Back half of a throwing hand's palm. x runs from the hand's centre, y back from the palm face, z up from the wrist axis.

- Front plate: its back is at y 6; M3 screws at (x, z) = (32, 68.2), (−32, 83.5), (±32, 41). The tip of an M2.5 screw comes flush with its back at (20, 42.3).
- Fork: below z 38; M3 at x ±32, y 15.7. A lower buffer stands in it, x 1.3 to 10.7 and y 6.6 to 12.6, and reaches up to z 45.3. A toothed sector on the sensor axis, 21.7 in radius and at y 7.2 to 12, swings down onto it.
- Motor: on the back, y 26, at (17.5, 69.12); pilot 16 × 2, three M3 on a 22 circle, 12.7 pinion.
- Finger posts, 6 mm: (20, 95), (−2, 95).
- Sensor bearing, 10 mm: (−3.65, 54). From its axis a lever points 60° up to the right; its 9 × 13 × 6 buffer, on the upper left, 10 to 19 from the axis and at y 13 to 19, needs backing 16 from the lever's centreline, for 1 J.
- Lug on z 92.5: M2.5 at (32, y 23), inside a 4 mm spring pin that sits 1.8 deep.
- Magnet bracket on z 89.5: M2.5 at (−32, y 23), inside a like pin, also 1.8 deep; M3 at (−12.8, y 23). Its hinge, 6 wide, passes through at x −22.5. The hinge's armature, a 25 mm disc behind the plate, swings forward to y 23.1 at z 64 to 69.
- Gear: turns on the post at (20, 95), where its bearing ends at y 19.4; leaves the right side above z 75.
- Board, on the back: M2 at (−31.15, 51), (−11.65, 51). Cable clip, on the back: M2 at (−2.5, 85).

Fingers pull up with 195 N at y −52. Two a year.

The pull acts 65 mm in front of the palm's middle, so 12.7 Nm. Over the 20 mm between the two plates' centres that is 630 N, which is little for aluminium. Seats and threads therefore set the 6 mm back plate, not strength.

Two a year pay for no pattern, so I mill it from one block of 7075. A floor and two short ribs reach forward to the front plate and carry its four threads. The right rib ends at z 71.2, under the gear; the rest of that side stays open.

The motor's pilot sits in a 16 mm bore, 2.5 deep, and a 13.5 hole lets the pinion through. The motor's screws are countersunk from inside.

A post beside the sensor axis backs the buffer and grips its last 2.5 mm. At the upper left a window is open to the top, so that the hinge drops in with its bracket. Two round-topped tabs rise above the plate to hold the finger posts.

CAD program (FreeCAD, mm):

```python
"""Rear frame."""

import math
import FreeCAD as App
import Part
from FreeCAD import Vector

FORWARD = Vector(0, -1, 0)
BACK = Vector(0, 1, 0)
DOWN = Vector(0, 0, -1)
UP = Vector(0, 0, 1)
PITCH = {2: 0.4, 2.5: 0.45, 3: 0.5, 4: 0.7}
CLEAR = {2: 2.4, 2.5: 2.9, 3: 3.4, 4: 4.5}
LEAD_IN = 0.3
END_FLOAT = 0.1
CORNER = 1.6  # inside corners left by a 3 mm cutter
WIDTH, DEPTH, HEIGHT, WALL = 70, 26, 122.5, 6
HALF, INNER, REAR = WIDTH / 2, WIDTH / 2 - WALL, DEPTH - WALL
POST_X = HALF - WALL / 2
FLOOR = 38
SEAM = 92.5
RIBS = [(POST_X, 68.2), (-POST_X, 83.5)]
PALM_SCREWS = RIBS + [(x, FLOOR + WALL / 2) for x in (POST_X, -POST_X)]
FLOOR_SCREWS = [(x, 15.7) for x in (POST_X, -POST_X)]
KEY_HOLES = [(x, y, z + WALL / 2) for (x, y), (_, z) in zip(FLOOR_SCREWS, RIBS)]
FLOOR_FILLET, KEY_HOLE, KEY_SINK, WINDOW_R = 1.5, 4, 0.4, 2.1
SHORT_THREAD, LONG_THREAD, MOTOR_SINK = 4.8, 5.8, 1.7
REAR_WINDOW = [(22, 46), (28.5, 46), (28.5, 51), (26, 59), (23, 59)]
HINGE_WINDOW_X, HINGE_SILL = -18.5, 60
SWING_W, SWING_DEPTH = 18, 3.2
FINGER_PITCH, INDEX_X, POST_Z = 22, 20, 95
FINGER_X = (INDEX_X, INDEX_X - FINGER_PITCH)
POST_D = 6
THUMB_Z = 52
FLANGE_X = 14.5
FLANGE_T = 2.75
BRACKET_X = FLANGE_X + FLANGE_T
BRACKET_T = 5.5
FOOT_PITCH = 19.4
FOOT_SCREWS = [(BRACKET_X + BRACKET_T / 2, THUMB_Z + s * FOOT_PITCH / 2) for s in (1, -1)]
TIP_RELIEF = (FOOT_SCREWS[1][0], WALL, FOOT_SCREWS[1][1] - 0.7)
MODULE = 1
PINION_TEETH = 10
SECTOR_TEETH = 42
CENTRES = MODULE * (PINION_TEETH + SECTOR_TEETH) / 2
MOTOR_X, SENSOR_Z = 17.5, 54
MOTOR_Z = POST_Z - math.sqrt(CENTRES**2 - (INDEX_X - MOTOR_X) ** 2)
SENSOR_X = MOTOR_X - math.sqrt(CENTRES**2 - (MOTOR_Z - SENSOR_Z) ** 2)
GEAR_BACK = 18.8
GEAR_FLOAT = 0.2
GEAR_PAD_D = 8
DOG_ANGLE = 60
DOG_W = 6
BUFFER_REACH = (10, 19)
BUFFER_L = 13
BUFFER_Y = 13
BUFFER_POST = (2.5, 4)
BUFFER_GRIP = 2.5
SECTOR_WAY = ((0.8, 17), 7.2)
MF106 = (6, 10, 3, 11.2, 0.6)
BEARING_SEAT = 9.99
MOTOR_PILOT = 16
MOTOR_PILOT_L = 2
MOTOR_PCD = 22
PINION_WAY = 13.5
PILOT_DEPTH = MOTOR_PILOT_L + 0.5
MOTOR_HOLES = [
    (MOTOR_PCD / 2 * math.cos(math.radians(a)), MOTOR_PCD / 2 * math.sin(math.radians(a)))
    for a in (30, 150, 270)
]
MOTOR_SCREWS = [(MOTOR_X + x, MOTOR_Z + z) for x, z in MOTOR_HOLES]
LUG_SCREWS = [(x, y) for x in (POST_X, -POST_X) for y in (WALL / 2, DEPTH - WALL / 2)]
DOWEL_D = 4
DOWEL_SEAT = 1.8
DEEP_THREAD = 8.8
LOCK_X = -22.5
MAGNET_D = 25
MAGNET_H = 20
SHELF_T = 3
SHELF_Z = SEAM - SHELF_T
POLE_Z = SHELF_Z - MAGNET_H
SHELF_SCREW = (-12.8, DEPTH - WALL / 2)
BOARD_HOLES = [(-27.5, -3), (-8, -3)]
BOARD_SCREWS = [(SENSOR_X + x, SENSOR_Z + z) for x, z in BOARD_HOLES]
CLIP_SCREW = (-2.5, 85)


def at_depth(points, y):
    return [(x, y, z) for x, z in points]


def at_height(points, z):
    return [(x, y, z) for x, y in points]


def edges_along_y(shape):
    return [e for e in shape.Edges if e.BoundBox.YLength > 0.1]


def span(x0, x1, z0, z1, y0, y1, radius=0):
    """A block between its faces, with its edges along y rounded."""
    block = Part.makeBox(x1 - x0, y1 - y0, z1 - z0, Vector(x0, y0, z0))
    if radius:
        block = block.makeFillet(radius, edges_along_y(block))
    return block


def holes(shape, points, way, d, depth, lead_in=0):
    shape = shape.cut([Part.makeCylinder(d / 2, depth, Vector(*p), way) for p in points])
    if lead_in:
        shape = shape.cut([
            Part.makeCone(d / 2 + lead_in, d / 2 - 0.1, lead_in + 0.1, Vector(*p), way)
            for p in points
        ])
    return shape


def tapped(shape, points, way, m, depth):
    """Thread to depth, and the tap drill two pitches further."""
    shape = holes(shape, points, way, m, depth)
    return holes(shape, points, way, m - PITCH[m], depth + 2 * PITCH[m])


def on_dog(shape):
    """Moves a shape drawn at the origin to the sensor axis, with x along the dog and z towards its buffer."""
    return shape.rotated(Vector(0, 0, 0), FORWARD, DOG_ANGLE).translated(Vector(SENSOR_X, 0, SENSOR_Z))


BUFFER_BACK, BUFFER_SEAT = DOG_W / 2 + BUFFER_L, (BUFFER_REACH[0] - END_FLOAT, BUFFER_REACH[1] + END_FLOAT)
GEAR_PAD_Y = GEAR_BACK + MF106[4] + GEAR_FLOAT
DOWEL_SEATS = [(*LUG_SCREWS[1], SEAM), (*LUG_SCREWS[3], SHELF_Z)]

# The plate and floor start oversize, and are trimmed to the outline below
frame = span(-HALF - 12, HALF + 12, FLOOR - 3, HEIGHT, REAR, DEPTH)
added = [span(-HALF - 12, HALF + 12, FLOOR - 3, FLOOR + WALL, WALL, REAR)]
for x, z in RIBS:
    rib_x = x * (HALF + 1) / POST_X
    added.append(span(rib_x - WALL - 1, rib_x + WALL + 1, z - WALL / 2, z + WALL / 2, WALL, REAR, 1))
# A post that backs the lever's buffer, the upper one
added.append(on_dog(span(
    BUFFER_REACH[0] - BUFFER_POST[0], BUFFER_REACH[1] + BUFFER_POST[0],
    BUFFER_BACK - BUFFER_GRIP, BUFFER_BACK + BUFFER_POST[1],
    BUFFER_Y, REAR, 1,
)))
frame = frame.multiFuse(added).removeSplitter()
roots = [
    e for e in frame.Edges
    if abs(e.CenterOfMass.y - REAR) < 0.01 and e.BoundBox.YLength < 0.01
    and abs(e.CenterOfMass.x) < HALF + 10 and FLOOR < e.CenterOfMass.z < SEAM
]
frame = frame.makeFillet(FLOOR_FILLET, roots)

shelf_end = LOCK_X + MAGNET_D / 2 + 2
outline = span(-HALF, HALF, FLOOR, SHELF_Z, 0, DEPTH)
outline = outline.multiFuse(
    [span(shelf_end, HALF, FLOOR, SEAM, 0, DEPTH)]
    + [span(x - WALL, x + WALL, SHELF_Z, POST_Z + WALL, 0, DEPTH, WALL - 0.5) for x in FINGER_X]
).removeSplitter()
feet = [
    e for e in edges_along_y(outline)
    if abs(e.CenterOfMass.z - SEAM) < 0.01 and FINGER_X[1] < e.CenterOfMass.x < HALF - 1
]
outline = outline.makeFillet(CORNER, feet)
shelf_corner = [
    e for e in edges_along_y(outline)
    if abs(e.CenterOfMass.x - shelf_end) < 0.01 and abs(e.CenterOfMass.z - SHELF_Z) < 0.01
]
outline = outline.makeFillet(CORNER, shelf_corner)
frame = frame.common(outline)

# The lock drops in through the open window; the small one lightens the plate
corners = [Vector(*p) for p in at_depth(REAR_WINDOW, DEPTH)]
window = Part.Face(Part.makePolygon(corners + corners[:1])).extrude(FORWARD * (WALL + 1))
window = window.makeFillet(CORNER, edges_along_y(window))
frame = frame.cut(window)
frame = frame.cut(span(-INNER + FLOOR_FILLET, HINGE_WINDOW_X, HINGE_SILL, HEIGHT, REAR - 1, DEPTH, WINDOW_R))
# Room for the armature's swing
frame = frame.cut(span(
    LOCK_X - SWING_W / 2, LOCK_X + SWING_W / 2, HINGE_SILL + 1, POLE_Z + 1.5,
    DEPTH - SWING_DEPTH, DEPTH, WINDOW_R,
))
# Seat of the upper buffer, and a way for the lower one and the sector that strikes it
frame = frame.cut(on_dog(span(*BUFFER_SEAT, 0, BUFFER_BACK, BUFFER_Y, REAR, CORNER)))
frame = frame.cut(span(*SECTOR_WAY[0], FLOOR, FLOOR + WALL, WALL, WALL + SECTOR_WAY[1]))
# A pad for the inner ring of the gear's bearing, which leaves it end float
pad = Part.makeCylinder(GEAR_PAD_D / 2, REAR - GEAR_PAD_Y, Vector(INDEX_X, REAR, POST_Z), FORWARD)
frame = frame.fuse(pad).removeSplitter()

frame = holes(frame, [(MOTOR_X, DEPTH, MOTOR_Z)], FORWARD, PINION_WAY, WALL)
frame = holes(frame, [(MOTOR_X, DEPTH, MOTOR_Z)], FORWARD, MOTOR_PILOT, PILOT_DEPTH, LEAD_IN)
frame = holes(frame, at_depth(MOTOR_SCREWS, REAR), BACK, CLEAR[3], WALL, MOTOR_SINK)
frame = holes(frame, [(x, y, POST_Z) for x, y in zip(FINGER_X, (GEAR_PAD_Y, REAR))], BACK, POST_D, 2 * WALL, LEAD_IN)
frame = holes(frame, [(SENSOR_X, REAR, SENSOR_Z)], BACK, BEARING_SEAT, WALL, LEAD_IN)
frame = holes(frame, at_depth(BOARD_SCREWS + [CLIP_SCREW], DEPTH), FORWARD, 2, WALL)
frame = tapped(frame, at_depth(PALM_SCREWS, WALL), BACK, 3, SHORT_THREAD)
frame = holes(frame, [TIP_RELIEF], BACK, KEY_HOLE, 1)  # for the tip of a screw in the front plate
frame = holes(frame, at_height(FLOOR_SCREWS, FLOOR), UP, CLEAR[3], WALL)
frame = holes(frame, KEY_HOLES, DOWN, KEY_HOLE, WALL, KEY_SINK)
frame = tapped(frame, [(*LUG_SCREWS[1], SEAM)], DOWN, 2.5, DEEP_THREAD)
frame = tapped(frame, [(*LUG_SCREWS[3], SHELF_Z)], DOWN, 2.5, LONG_THREAD)
frame = holes(frame, DOWEL_SEATS, DOWN, DOWEL_D, DOWEL_SEAT)
frame = tapped(frame, [(*SHELF_SCREW, SHELF_Z)], DOWN, 3, LONG_THREAD)

result = frame.removeSplitter()
Part.show(result)
```
